Users load sample plates through this cover, between base and lid of a PCR instrument. Coordinates in mm: x from the middle, y rearward from the footprint's middle, z above the bench.
- Chassis ledges: z 167, M3 nuts at (±115, −75), (±133, 8). Cheeks stand behind y 25, outside x ±117.
- Base covers: top z 152.4, x ±167.5, y −150.
- Clamp frame round the plate, centre (0, −40): 110 x 82, top z 156.4, corners lowered beyond ±39, ±28. A foam seal on it, 1.5 thick, is squeezed to 1.
- Within the seal: plate 40 x 31, centred in the frame, up to z 163.5, with lifting tabs 47 across; locating pin, 3 thick, at (−12, −14), up to z 164.4.
- Shut lid: shroud 64 x 54, corners rounded 10, down to z 160.5 over the plate; foam ring, 114 to 132 across, pressing down round it; skirt to z 160, beyond x ±158; striker to z 161, ahead of y −129.
- Latch hooks: 28 wide, x ±61, sweeping y −133.3 to −116.5.
- Behind: rear cover, open in front, its side walls 2.5 thick, from y 31.4, out to x ±157; gas struts, 12 thick, at (±115, 45).
- Holds a 1 ml spill, keeps light out, withstands ethanol.
- 1,000 yearly.

Spill, light and latch all shape this cover, and moulding in PC-ABS makes bowl, step and rim in one piece with walls of 3 mm.

The bowl round the plate is 10.5 mm deep. Before rounding, its floor is 78 mm across, for the shroud's corners. Round the plate, which fills 40 x 31 = 1,240 mm², its opening holds (3,300 − 1,240) x 3.1 = 6,400 mm³ above the frame, six spills. A seat at z 157.4 thins the floor to 2.1 mm and leaves the seal its 1 mm. The opening keeps inside the clamp frame's lowered corners, so that the seal has an unbroken land.

The top at z 170 stands 10 mm up inside the lid's skirt, which blocks straight light, and gives the foam ring a flat face. In front it steps down to z 159.5 at y −124, to pass under the striker.

Two windows, 31 x 19 mm, leave the hooks 1.5 mm at each side and 1 mm behind when pressed. Countersunk screws leave the top easy to wipe.

The part in FreeCAD (millimetres):

```python
"""Deck."""

import FreeCAD as App
import Part
from FreeCAD import Vector
from math import atan2, cos, radians, sin, tan

FRONT = -150
SHELL_BACK = 31
BACK = 152
HALF = 167.5
DRAFT = 0.75
EDGE_R = 16
SEAM_X = 151
BAND_LOW = 152.5
BAND_TOP = 159.5
DECK_Z, DECK_T, DECK_BACK, STEP_HALF, STEP_FRONT, BOWL_R, BOWL_FLOOR_R = 170, 3, 50, 154, -124, 53, 39
SHEET = 1.5
CHEEK_Y = 25
PIN_Z = 42
ROCKER_PIN_Y = -133
PRESS = 2.7
HOOK_X = 61
HOOK_W = 28
PIVOT_Y = 85
ARM = 110
BLOCK_Y = -40
SINK_Z = 141
CLAMP_TOP = 15.4
UP, DOWN = Vector(0, 0, 1), Vector(0, 0, -1)
DECK_SCREWS = [Vector(s * x, y, DECK_Z) for x, y in ((115, -75), (133, 8)) for s in (1, -1)]


def pressed(z):
    """The y of the back of the rocker that carries the latch hooks, at that height, with the latch pressed open."""
    return ROCKER_PIN_Y + (STEP_FRONT + SHEET - ROCKER_PIN_Y) / cos(radians(PRESS)) + (z - PIN_Z) * tan(radians(PRESS))


def rounded(half, front, back, r, z):
    """A rectangle with rounded corners, centred in x."""
    centres = (half - r, front + r), (half - r, back - r), (r - half, back - r), (r - half, front + r)
    arcs = [Part.makeCircle(r, Vector(x, y, z), UP, 90 * i - 90, 90 * i) for i, (x, y) in enumerate(centres)]
    edges = []
    for arc, following in zip(arcs, arcs[1:] + arcs[:1]):
        edges += [arc, Part.makeLine(arc.Vertexes[-1].Point, following.Vertexes[0].Point)]
    return Part.Wire(edges)


def block(low, high, half, front, back, r, taper):
    """A rounded block that narrows upwards."""
    d = (high - low) * tan(radians(taper))
    return Part.makeLoft([rounded(half, front, back, r, low), rounded(half - d, front + d, back - d, r - d, high)], True, True)


def rectangle(x1, y1, x2, y2, z):
    return Part.makePolygon([Vector(x, y, z) for x, y in ((x1, y1), (x2, y1), (x2, y2), (x1, y2), (x1, y1))])


def both(*half):
    """A symmetric outline from its right half."""
    return [*half, *[(-x, y) for x, y in reversed(half)]]


def deck_outline(z, d):
    """The outline of the deck, moved inwards by d, with arcs of radius d in its inner corners."""
    x, y = ARM + 4, CHEEK_Y - 2
    turn = atan2(DECK_BACK - y, x - 85)
    corners = both(
        (HALF + 5 - d, FRONT - 5 + d), (HALF + 5 - d, SHELL_BACK - d), (SEAM_X + d, SHELL_BACK - d),
        (SEAM_X + d, y), (SEAM_X + d * sin(radians(45)), y - d * cos(radians(45))), (SEAM_X, y - d),
        (x, y - d), (x - d * sin(turn / 2), y - d * cos(turn / 2)), (x - d * sin(turn), y - d * cos(turn)),
        (85 - d * tan(turn / 2), DECK_BACK - d))
    points = [Vector(a, b, z) for a, b in corners]
    points.append(points[0])
    edges = []
    i = 0
    while i < len(points) - 1:
        if i in (3, 6, 11, 14):
            edges.append(Part.Arc(*points[i:i + 3]).toShape())
            i += 2
        else:
            edges.append(Part.makeLine(points[i], points[i + 1]))
            i += 1
    return Part.Wire(edges)


def level_edges(shape, z):
    return [e for e in shape.Edges if all(abs(v.Z - z) < 1e-4 for v in e.Vertexes)]


def deck_body(inset=0):
    band_top, top = BAND_TOP - inset, DECK_Z - inset
    body = block(BAND_LOW, band_top, HALF + 0.5 - inset, FRONT - 0.5 + inset, BACK, EDGE_R - inset, 2)
    body = body.makeFillet(1.5, level_edges(body, band_top))
    step = block(band_top, top, STEP_HALF + 0.5 - inset, STEP_FRONT + inset, PIVOT_Y, 5 - inset, 3)
    body = body.fuse(step).removeSplitter()
    body = body.makeFillet(1, level_edges(body, top))
    foot = [e for e in level_edges(body, band_top)
            if abs(e.CenterOfMass.x) < STEP_HALF + 1 and STEP_FRONT - 1 < e.CenterOfMass.y < PIVOT_Y + 1]
    body = body.makeFillet(DECK_T / 2 + inset, foot)
    bowl = Part.makeCone(BOWL_FLOOR_R + inset / 3, BOWL_R + inset / 3, DECK_Z - BAND_TOP, Vector(0, BLOCK_Y, band_top))
    body = body.cut(bowl)
    rims = [e for e in body.Edges if isinstance(e.Curve, Part.Circle) and e.Curve.Radius > 2 * EDGE_R]
    return body.makeFillet(6, rims)


LOBE = [(15, -30), (15, -25), (30, -25), (35, -14), (35, -6), (27, 0), (27, 25), (2, 25), (-3, 31), (-19, 31), (-35, 15), (-35, 4), (-28, -4), (-28, -25), (-15, -25), (-15, -30)]

# the inner corners are all but sharp at the bottom and open upwards as cones
keep = Part.makeLoft([
    deck_outline(BAND_LOW, 0.001),
    deck_outline(DECK_Z + 1, (DECK_Z + 1 - BAND_LOW) * tan(radians(DRAFT)))], True, True)
deck = deck_body().common(keep)
deck = deck.cut(deck_body(DECK_T))

lobe = Part.Face(Part.makePolygon([Vector(x, BLOCK_Y + y, BAND_LOW) for x, y in LOBE + LOBE[:1]]))
lobe = lobe.extrude(Vector(0, 0, DECK_Z - BAND_LOW))
lobe = lobe.makeFillet(2, [e for e in lobe.Edges if e.BoundBox.ZLength > 1])
deck = deck.cut(lobe)

deck = deck.cut(Part.makeCylinder(BOWL_R, 8, Vector(0, BLOCK_Y, SINK_Z + CLAMP_TOP + 1), DOWN))  # seat for the bowl seal

for x in (HOOK_X, -HOOK_X):
    x1, x2 = x - HOOK_W / 2 - 1.5, x + HOOK_W / 2 + 1.5
    y1, y2 = ROCKER_PIN_Y - 1.5, pressed(DECK_Z) + 1
    d = (DECK_Z - BAND_LOW) * tan(radians(DRAFT))
    deck = deck.cut(Part.makeLoft([
        rectangle(x1 - d, y1 - d, x2 + d, y2 + d, BAND_LOW),
        rectangle(x1, y1, x2, y2, DECK_Z)], True, True))

for point in DECK_SCREWS:
    hole = Part.makeCylinder(1.7, DECK_T + 1, point, DOWN)
    sink = Part.makeCone(3.36, 0, 3.36, point, DOWN)
    deck = deck.cut(hole.fuse(sink))

result = deck.removeSplitter()
Part.show(result)
```
